An angle sensor on a small board in a prosthetic foot reads a magnet on the shank. The board needs a housing that keeps sweat and water out for good.

Datum: the channel floor under the ankle axis; x to the heel, in mm.
- Channel: 18.4 wide, flat floor, open toward the toe. From x 11.5 on, the space belongs to the actuator.
- Two M2 threads in the floor at x -21.3, y ±5.5.
- Board: 25.3 x 15.6 x 1.6, from x -17 to 8.3. Parts on top are up to 1 high. A socket with its plug is 4.25 high and 12 wide, from x -15.5 to -8.9.
- A ribbon, 4.2 x 0.6, leaves the plug toward the toe.
- Magnet: a ring 16 across, its axis 13.5 above the floor. It turns, and must not touch. The sensor should be close to it.
- Number: 150 a year.

Potting is the surest seal for a board that never needs repair, so the case is a mould that stays on. It is a box open underneath, 34 x 18 mm with 1 mm walls. The board lies upside down on a 1 mm ledge while resin fills the box, and the channel floor then covers the resin.

The roof has two levels. Over the plug it is 8.2 mm above the floor. Under the magnet it drops to 4.9 mm, 0.6 mm clear of the ring, which brings the sensor close.

The toe end is thick enough for two through holes of 2.4 mm, with a 5 mm slot between them for the ribbon. The slot is open at the toe face, 5.3 mm high, and resin would run out there before it reached the board. Putty pressed on that face round the ribbon must shut it until the resin has set.

Steps, ledge and slot come free in powder printing, and PA12 needs no mould at this volume.

The part in build123d (millimetres):

```python
"""Sensor case, drawn as it stands in the foot. The channel floor is at z = 15.5."""

from build123d import *

SLOT_FLOOR = 15.5
CASE_X, CASE_Y, CASE_WALL, CASE_PLAY, CASE_LEDGE = (-24.5, 9.5), 9, 1, 0.2, 0.8
CASE_ROOF = (23.7, -7.5, 20.4)  # over the plug, where it steps down, under the magnet
FOOT_BOARD_X, FOOT_BOARD_Z = (-17, CASE_X[1] - CASE_WALL - CASE_PLAY), 16.5
FOOT_BOARD_Y = CASE_Y - CASE_WALL - CASE_PLAY
CASE_SCREWS = [(-21.3, y) for y in (-5.5, 5.5)]
RIBBON, RIBBON_GROOVE = (0.6, 4.2), (0.4, 5)  # thick, wide; of the groove only the width is used here, for the slot
BOARD = 1.6
GH = (4.05, 1.25, 4.25, 2.5)  # deep, pitch, high, what the plug stands out


def rounded(corners):
    """A face from corners (x, y, radius)."""
    face = Face(Wire.make_polygon([c[:2] for c in corners]))
    for x, y, radius in corners:
        if radius:
            face = face.fillet_2d(radius, [face.vertices().sort_by_distance((x, y, 0))[0]])
    return face if face.normal_at().Z > 0 else -face


def brick(x, y, z):
    """A box between the least and the greatest value on each axis."""
    return Solid.make_box(*(max(v) - min(v) for v in (x, y, z)), Plane((min(x), min(y), min(z))))


FOOT_BOARD_TOP = FOOT_BOARD_Z + BOARD
FOOT_LEAD_Z = FOOT_BOARD_TOP + GH[2] / 2


def case_well():
    """What is filled with resin last: the well round the board, and the slot in which the foot lead leaves."""
    return [brick((FOOT_BOARD_X[0] - CASE_PLAY, CASE_X[1] - CASE_WALL), (CASE_WALL - CASE_Y, CASE_Y - CASE_WALL), (SLOT_FLOOR, FOOT_BOARD_TOP)),
            brick((CASE_X[0], FOOT_BOARD_X[0]), (-RIBBON_GROOVE[1] / 2, RIBBON_GROOVE[1] / 2), (SLOT_FLOOR, FOOT_LEAD_Z + RIBBON[0]))]


(front, rear), (high, step, low), room = CASE_X, CASE_ROOF, FOOT_BOARD_Y - CASE_LEDGE
with BuildPart() as case:
    with BuildSketch(Plane.XZ):
        add(rounded([(front, SLOT_FLOOR, 0), (rear, SLOT_FLOOR, 0), (rear, low, 0.5), (step, low, 0), (step, high, 1), (front, high, 0.5)]))
    extrude(amount=CASE_Y, both=True)
    add(case_well(), mode=Mode.SUBTRACT)
    with BuildSketch(Plane.XZ):  # room for the board's parts, inside the ledge that it lies on
        Polygon((FOOT_BOARD_X[0] - CASE_PLAY, FOOT_BOARD_TOP), (rear - CASE_WALL, FOOT_BOARD_TOP), (rear - CASE_WALL, low - CASE_WALL), (step - CASE_WALL, low - CASE_WALL),
                (step - CASE_WALL, high - CASE_WALL), (FOOT_BOARD_X[0] - CASE_PLAY, high - CASE_WALL), align=None)
    extrude(amount=room, both=True, mode=Mode.SUBTRACT)
    with Locations(*((*p, high) for p in CASE_SCREWS)):
        Hole(1.2)

result = case.part
```
